On each side of a tracked robot, the outer ends of two wheel axles, 240 mm apart, need tying together, and the track needs something that stops it from walking off outward. The part seats on a flat 32 mm face at each axle's end, under an M12 screw.

The wheels are 230 mm across. Horns on the inside of the track pass them with their tips 70 mm from the axle, 9 mm inboard of the seats. The track's bolts come in to 101 mm from the axle. A tensioning strut is fixed to the outer face at the rear axle and pushes forward with up to 1 kN, 21 mm out from the seats. Mud packs in behind. Two a robot, 200 a year.

One plate does both jobs: a disc in front of each wheel, joined by a bar. The discs are 168 mm across, so their edge is at 84 mm radius. That overlaps the horns' tips by 14 mm and stops a track that walks outward, and it still clears the track's bolts by 17 mm. It doesn't catch a track that has climbed its wheel by more than 14 mm, because the horns' tips then pass over the disc's edge: the track has to be kept tight enough not to rise that far.

The bar is 64 mm wide. If the strut's whole push went through it, 1 kN at 19 mm from the plate's middle would bend it with 19 N m, or 111 MPa in 4 mm plate, plus 4 MPa of compression. S355 leaves room for knocks from stones. The bar is much narrower than the discs, so mud can fall out above and below it. Its corners into the discs have 6 mm radii.

Laser cutting gives the outline in one pass. The 13.5 mm holes leave 0.75 mm round each screw, for two axles that are never exactly 240 mm apart.

The part in build123d (millimetres):

```python
"""Wheel guard. Ties the two road wheel axles together, and keeps the track on."""

from build123d import *

PLATE = 4
CLEAR = {3: 3.4, 4: 4.5, 5: 5.5, 6: 6.6, 8: 9, 10: 11, 12: 13.5, 16: 16.5, 20: 21}  # clearance holes
WHEEL_Y = (-246, -6)
GUARD_D, GUARD_WAIST = 168, 64


def holes(d, spots):
    """Round holes in the sketch that is open."""
    with Locations(*spots):
        Circle(d / 2, mode=Mode.SUBTRACT)


span = WHEEL_Y[1] - WHEEL_Y[0]
with BuildPart() as guard:
    with BuildSketch() as outline:
        with Locations((0, 0), (-span, 0)):
            Circle(GUARD_D / 2)
        Rectangle(span, GUARD_WAIST, align=(Align.MAX, Align.CENTER))
        fillet(outline.vertices().filter_by(lambda v: abs(v.Y) > 1), 6)
        holes(CLEAR[12], [(0, 0), (-span, 0)])
    extrude(amount=PLATE)

result = guard.part
```
